A mobile robot breathes through a vent in each side of its plastic shell, with a fan behind one of them. Each vent needs a guard that lets the air pass and keeps fingers and paper scraps out.

Sizes are from the vent's centre.

- The vent is a long slot with blunt points at its ends, 228 mm from tip to tip and 30 mm high, in a flat wall 3.5 mm thick.
- The guard lies against the wall's inside, on M4 screws at 124 mm either side, with nuts behind.
- The fan's opening is 52 mm in diameter, 2,120 mm²; the guard should be at least as open.
- The nearest parts inside, the ends of the fan's screws, stand 12 mm behind the wall.
- Indoor air with cardboard dust.
- 400 guards are needed a year.

Small holes in large numbers call for a punch rather than a laser. A cluster punch makes several at each stroke in 1 mm DC01 steel, and the finished guard is parted from the sheet flat.

There are 270 holes of 3.5 mm, in six staggered rows at 5 mm pitch. Their area is 270 x 9.6 = 2,600 mm², more than the fan's opening. No finger passes, and about 1.5 mm of steel remains between neighbours.

The blank is 266 x 44 mm. It overlaps the slot by 7 mm above and below and by 19 mm at the tips, where the two 4.5 mm screw holes sit. The perforated field, 226 x 25 mm, is lower than the slot, so the border above and below is solid. Only at the pointed ends do a few holes lie behind the shell.

CAD program (CadQuery, mm):

```python
"""Mesh."""

import math
import cadquery as cq

BOTH = (-1, 1)  # right and left, or rear and front
CLEAR = {3: 3.4, 4: 4.5, 5: 5.5, 6: 6.6, 8: 9}  # clearance holes, ISO 273 medium
VENT_SCREW_X = 124
MESH_L, MESH_H, MESH_T, MESH_HOLE, MESH_PITCH, MESH_COUNT = 266, 44, 1, 3.5, 5, (45, 6)


def mesh_holes():
    """Staggered rows; the odd ones are shifted by half a pitch."""
    (across, rows), rise = MESH_COUNT, round(MESH_PITCH * math.sin(math.radians(60)), 1)
    return [((i - (across - 1) / 2 + (j % 2) / 2 - 0.25) * MESH_PITCH, (j - (rows - 1) / 2) * rise) for j in range(rows) for i in range(across)]


mesh = (
    cq.Workplane("XY")
    .rect(MESH_L, MESH_H)
    .pushPoints(mesh_holes())
    .circle(MESH_HOLE / 2)
    .pushPoints([(side * VENT_SCREW_X, 0) for side in BOTH])
    .circle(CLEAR[4] / 2)
    .extrude(MESH_T)
)

result = mesh
```
